This upright carries the turning, lift-off head of a small period-style tripod table. Heights are from its foot; angles are about its axis.

- Three legs at −90, 30 and 150 degrees: roots 32 mm wide and 78 high, shoulders 27.5 from the axis. Each has a dovetail tail 19.7 wide, 11.5 deep, with 14 degree flanks and a round upper end at 72, slid in from below.
- A tie plate with a 13 mm wide arm to each leg lies hidden, its upper face at 6. A 4 x 25 screw enters on the axis.
- The head's lower plate rests at 369, bore 22, mouth rounded 2. Its upper socket, also 22, runs from 430 to 442. It must turn with little play.
- A wedge 6 thick crosses the axis toward 125 degrees, underside at 402. Its back is at 422 on the axis and rises 6 degrees toward that side. It must press down on a loose collar, not on this part.
- Bending: 35 N·m below the head, 30 at 369, falling to nothing at the socket.
- 300 a year.

The head needs an axle and a seat, and the legs need a thick foot, so one piece of mahogany is turned with a 64 mm foot, a vase and a 64 mm shoulder. The narrowest neck, about 36 mm, sees 35 N·m as 7.5 MPa.

The post above is 21.7 mm, which leaves 0.3 mm of play, and stops 1 mm short of the socket's floor. At its root 30 N·m gives 30 MPa (33 at the slot), so the corner is rounded to 1.5 mm, inside the plate's 2 mm mouth. The chamfered tip finds the bores.

The wedge's slot is 6.3 mm wide and 25 high. It runs 5 mm below the wedge, so that the wedge lands on the collar.

The foot is finished first and held for turning the rest. The router then cuts three flats and dovetail sockets, open below and round above, where the column rests on the tails. A 40 mm recess, 6 deep, hides the tie plate.

CAD program (CadQuery, mm):

```python
"""Column."""

import cadquery as cq

plate_w = 124
plate_t = 16
post_root = 1.5
spindle_h = 45
bore_d, play, socket_depth = 22, 0.3, 12  # the post runs in the lower plate and in a socket above
post_lead = 2
collar_h, groove_depth = 20, 3
wedge_t, wedge_h, wedge_taper = 6, 20, 6  # its back is round to bear in a routed slot
wedge_turn = 125  # from x to the thick end
slot_w, slot_draw = wedge_t + play, 5  # the slot runs on below the groove so that the wedge clamps
base_z, root_h, column_h, base_r, flat_r = 134, 78, 369, 32, 27.5
leg_turns = (-90, 30, 150)
tail_w, tail_depth, tail_flank, tail_h = 20, 12, 14, 72  # sliding dovetail
recess_d = 40
housing_depth = 6
spider_pilot = (3, 23)
lower_z = base_z + column_h
collar_z = lower_z + plate_t
upper_z = collar_z + spindle_h
wedge_z = collar_z + collar_h - groove_depth
post_r, post_end = (bore_d - play) / 2, upper_z + socket_depth - 1 - base_z
slot_top, slot_l = wedge_z + wedge_h - base_z, wedge_h + slot_draw
column_line = [(0, 0), (base_r, 0), (base_r, root_h), (31, root_h + 1), (31, 87, 8.5), (30.5, 87.5), (26.5, 96, 11), (26.5, 98.5),  # base
               (23, 106, -8), (23, 107.5), (25, 108), (25, 115, 3.6), (24, 116), (21.5, 128, 9), (21, 130), (22, 143, -8),  # ring, cushion and neck
               (25, 144), (29, 147, 7), (29, 148.5), (29, 156, 3.9), (29, 158), (23.5, 166, -9), (23.5, 172), (25.5, 172), (25.5, 173.5), (25, 180.5, 3.6), (25, 183),  # two rings
               (22.5, 183.5), (22.5, 236, -350), (29.5, 267, -109), (31.5, 288, 39), (25.5, 301, 29),  # vase
               (25.5, 302.5), (26.5, 310.5, 4.2), (26.5, 313), (20, 323, -14), (21, 347, -45), (23, 347.5), (23, 349.5), (28, 360, 12), (30, 360.5), (base_r, 364, 4.5),  # ring, neck and capital
               (base_r, column_h), (post_r + post_root, column_h), (post_r, column_h + post_root, -post_root), (post_r, post_end - post_lead), (post_r - post_lead, post_end), (0, post_end)]


def turned(points):
    outline = cq.Workplane("XZ").moveTo(*points[0])
    for p in points[1:]:
        outline = outline.radiusArc(p[:2], -p[2]) if len(p) > 2 else outline.lineTo(*p)
    return outline.close().revolve(360, (0, 0, 0), (0, 1, 0))


def dovetail():
    """The tail stands on the leg's shoulder; its round upper end seats in the socket."""
    return (
        cq.Workplane("YZ", origin=(flat_r - tail_depth, 0, 0))
        .slot2D(2 * tail_h, tail_w, 90)
        .extrude(tail_depth, taper=tail_flank)
    )


def sloped(width, height):
    """A round-backed bar whose back rises through the origin at the wedge's taper."""
    return (
        cq.Workplane("YZ")
        .transformed(rotate=(-wedge_taper, 0, 0))
        .center(0, -height / 2)
        .slot2D(height, width, 90)
        .extrude(plate_w / 2, both=True)
    )


column = turned(column_line)

flat = (
    cq.Workplane("XY")
    .box(base_r, 2 * base_r, root_h, centered=(False, True, False))
    .translate((flat_r, 0, 0))
)
tail = dovetail()
for turn in leg_turns:
    column = column.cut(flat.rotate((0, 0, 0), (0, 0, 1), turn))
    column = column.cut(tail.rotate((0, 0, 0), (0, 0, 1), turn))

column = column.cut(
    sloped(slot_w, slot_l)
    .rotate((0, 0, 0), (0, 0, 1), wedge_turn)
    .translate((0, 0, slot_top))
)
column = column.cut(cq.Workplane("XY").circle(recess_d / 2).extrude(housing_depth))
column = column.cut(cq.Workplane("XY").circle(spider_pilot[0] / 2).extrude(housing_depth + spider_pilot[1]))

result = column
```
